Design the seat for the battery of a survey boat. The pack is a hard case of 6 kg, 120 mm fore and aft, 135 mm wide and 190 mm high. It leans 35° forward, top toward the bow, and the crew slides it in and out along that slope by its handle. A 2 mm rubber mat lies under it.

On each side stands an ABS cheek, 3 mm thick, bonded to the hull; the cheeks' inner faces are 141 mm apart, and you may slot them. Two webbing straps, 25 mm wide, go round pack and seat at 42 mm before and behind the pack's middle, and must not wander.

If the boat rams a wall, count on 10 g forward. The place is dry, but drips come in through the hatch. One per boat, 200 boats a year.

Ramming throws the pack forward with 6 × 98 = 590 N, and about 480 N of that acts square to its leaning front face. So the seat is a foot with a tall back on the forward side, 160 mm high, which is also the slide the pack runs down. On the other side a 20 mm lip stops the foot from slipping out.

It is one piece of 2 mm aluminium, laser-cut and folded twice. Inside it measures 122 mm, so the pack lies against the back with 2 mm of play at the lip.

Six tabs, 30 mm wide, pass through the cheeks: two from the foot and four from the back. The pack's middle lies nearer the back's upper pair, which takes 69% of the 480 N: 167 N each on 30 × 3 mm of ABS, 1.9 MPa.

Ramming also drives the pack up the slope, with 590 × sin 35° = 340 N less 48 N of its weight. Only the straps keep it from sliding out: they take these 290 N and hand them to the foot's two tabs, 145 N each, 1.6 MPa on the ABS.

Notches 27 mm wide in the foot's edges keep the straps in place. Windows of 52 × 90 mm in the foot and 100 × 96 mm in the back save weight where little load passes.

The part in OpenSCAD (millimetres):

```openscad
// Battery tray. A foot with a lip, and a long back that the pack slides down and leans on; back, straps and six tabs take a ramming.
//
// Drawn upright, without its lean of 35 degrees: x runs forward to the back, z up along it. The pack's middle lies at x = 1.

$fn = 96;
eps = 0.01;

TAB = 30;
BATTERY = [120, 135, 190];
TRAY_T = 2;
TRAY_LIP = 20;
TRAY_BACK = 160;
TRAY_PLAY = 1;
TRAY_HALF = BATTERY[0] / 2 + TRAY_PLAY;
TRAY_W = BATTERY[1] + 6;
TRAY_BEND = 2;
TRAY_TABS = [40, 125];
TRAY_WINDOW_Z = 82;
TRAY_WINDOW = [100, 96];
FOOT_WINDOW = [52, 90];
CHEEK_T = 3;
STRAP_X = 42;
STRAP_W = 25;

module rounded_rectangle(size, r) {
    offset(r = r) square([size[0] - 2 * r, size[1] - 2 * r], center = true);
}

// Notches that keep the straps in place, and a window between them.
module foot_openings() {
    rounded_rectangle(FOOT_WINDOW, 10);
    for (x = [-STRAP_X, STRAP_X], y = [-1, 1])
        translate([TRAY_PLAY + x, y * (BATTERY[1] + 20) / 2])
            rounded_rectangle([STRAP_W + 2, 20], 1);
}

// Lip, foot and back, with x forward and y up.
module profile() {
    difference() {
        translate([0, TRAY_BACK])
            rounded_rectangle([2 * (TRAY_HALF + TRAY_T), 2 * TRAY_BACK], TRAY_BEND + TRAY_T);
        translate([0, TRAY_BACK + TRAY_T])
            rounded_rectangle([2 * TRAY_HALF, 2 * TRAY_BACK], TRAY_BEND);
        translate([-2 * TRAY_HALF, TRAY_LIP]) square([2 * TRAY_HALF + eps, 2 * TRAY_BACK]);
        translate([0, TRAY_BACK]) square(2 * [TRAY_HALF, TRAY_BACK]);
    }
}

module tray() {
    difference() {
        union() {
            rotate([90, 0, 0]) linear_extrude(TRAY_W, center = true) profile();
            translate([-TAB / 2, -TRAY_W / 2 - CHEEK_T, 0])
                cube([TAB, TRAY_W + 2 * CHEEK_T, TRAY_T]);
            for (z = TRAY_TABS)
                translate([TRAY_HALF, -TRAY_W / 2 - CHEEK_T, z - TAB / 2])
                    cube([TRAY_T, TRAY_W + 2 * CHEEK_T, TAB]);
        }
        translate([TRAY_HALF - eps, 0, TRAY_WINDOW_Z])
            rotate([90, 0, 90])
                linear_extrude(TRAY_T + 2 * eps) rounded_rectangle(TRAY_WINDOW, 15);
        translate([0, 0, -eps]) linear_extrude(TRAY_T + 2 * eps) foot_openings();
    }
}

tray();
```
